Design the front closure of a hydraulic cylinder. It guides the rod, keeps oil in and dirt out, and stops the piston. A farm workshop must be able to remove it with hand tools.

All depths run inward from the barrel's mouth face:
- Barrel: 60.3 mm outside; M54 × 1.5 thread to 19 mm; smooth 50.8 mm bore from 25 to 38 mm.
- Rod port: 8 mm hole centred at 45 mm, which must never be blocked.
- Piston: must stop at 50 mm, with up to 42 kN.
- Rod: 25.4 mm, hard chromed, sliding and free to turn. Stand no more than 10 mm outside the mouth, where the rod's eye comes close.

Pressure is 207 bar, 310 bar on test, with mineral oil from -20 to 80 °C. The body must pass a 70 mm gap. Make 1,500 a year.

Ductile iron runs well on chrome, so the gland guides the rod itself: 38.5 mm of 25.5 mm bore, with no bush. I turn it from bar, cutting thread, land, bore and grooves in one chucking so that they share an axis.

Fifteen millimetres of thread engage. At 42 kN, with half the thread cylinder in shear, that is 34 MPa. A 7 mm flange, flush with the barrel, seats on its mouth. Two notches in its rim take a hook spanner. The turning rod could work the gland loose, so it is tightened to 40 N m with a 10 × 10 mm patch of low-strength locker on the thread, which the spanner can still break.

Inboard of the thread, a 50.7 mm land carries a 3.5 mm O-ring, squeezed 20% to 2.8 mm. Its groove is 6 mm wide, to hold a backup ring on the dry side. From 39 mm inward the nose shrinks to 40 mm diameter, which leaves oil a way round it to the port. Its end, at 50 mm, is the piston's stop.

Inside are a groove for a polyurethane U-cup and, outermost, one for a snap-in wiper.

The part in OpenSCAD (millimetres):

```openscad
// Gland. Z = 0 is the barrel's mouth face; depths into the barrel are negative Z.

$fn = 96;

EDGE = 0.5; // chamfer on turned edges
BARREL_D = 60.3;
BORE = 50.8;
THREAD_D = 54;
RELIEF_L = 3; // between thread and flange
SPIGOT_D = BORE - 0.1;
FLANGE_L = 7;
NOTCH_W = 8;
NOTCH_DEPTH = 3;
NOTCHES = 2;
GLAND_L = 50; // inside the barrel
GLAND_BORE = 25.5;
GLAND_THREAD_L = 18;
GLAND_RELIEF_D = 51.8;
NOSE_D = 40;
NOSE_L = 11; // lets oil past to the rod port
GLAND_GROOVE_D = 45.2;
GLAND_GROOVE_W = 6;
GLAND_GROOVE_Z = -35;
CUP_D = 31.75;
CUP_GROOVE_W = 6.8;
CUP_GROOVE_Z = -11;
WIPER_D = 33.4;
WIPER_W = 3.5;
WIPER_Z = 1.5;
WIPER_MOUTH = 29.5;
LEAD_L = 2;
LEAD = 0.5; // lead-in for seals
eps = 0.01;

land = NOSE_L - GLAND_L;
root = (THREAD_D - SPIGOT_D) / 2;

// nose, sealing land, thread, relief, flange
module gland_profile() {
    difference() {
        polygon([
            [GLAND_BORE / 2 + EDGE, -GLAND_L],
            [NOSE_D / 2 - EDGE, -GLAND_L],
            [NOSE_D / 2, -GLAND_L + EDGE],
            [NOSE_D / 2, land],
            [SPIGOT_D / 2 - LEAD, land],
            [SPIGOT_D / 2, land + LEAD_L],
            [SPIGOT_D / 2, -GLAND_THREAD_L - root],
            [THREAD_D / 2, -GLAND_THREAD_L],
            [THREAD_D / 2, -RELIEF_L],
            [GLAND_RELIEF_D / 2, -RELIEF_L],
            [GLAND_RELIEF_D / 2, 0],
            [BARREL_D / 2 - EDGE, 0],
            [BARREL_D / 2, EDGE],
            [BARREL_D / 2, FLANGE_L - EDGE],
            [BARREL_D / 2 - EDGE, FLANGE_L],
            [GLAND_BORE / 2, FLANGE_L],
            [GLAND_BORE / 2, -GLAND_L + EDGE],
        ]);
        translate([0, WIPER_Z])
            square([WIPER_MOUTH / 2, FLANGE_L - WIPER_Z + eps]);
    }
}

// grooves for O-ring, rod seal and wiper
module groove_profile() {
    translate([GLAND_GROOVE_D / 2, GLAND_GROOVE_Z]) square([BORE / 2, GLAND_GROOVE_W]);
    translate([0, CUP_GROOVE_Z]) square([CUP_D / 2, CUP_GROOVE_W]);
    translate([0, WIPER_Z]) square([WIPER_D / 2, WIPER_W]);
}

module notches() {
    for (i = [0 : NOTCHES - 1])
        rotate([0, 0, i * 360 / NOTCHES])
            translate([BARREL_D / 2 - NOTCH_DEPTH, -NOTCH_W / 2, -eps])
                cube([NOTCH_W, NOTCH_W, FLANGE_L + 2 * eps]);
}

difference() {
    rotate_extrude()
        difference() {
            gland_profile();
            groove_profile();
        }
    notches();
}
```
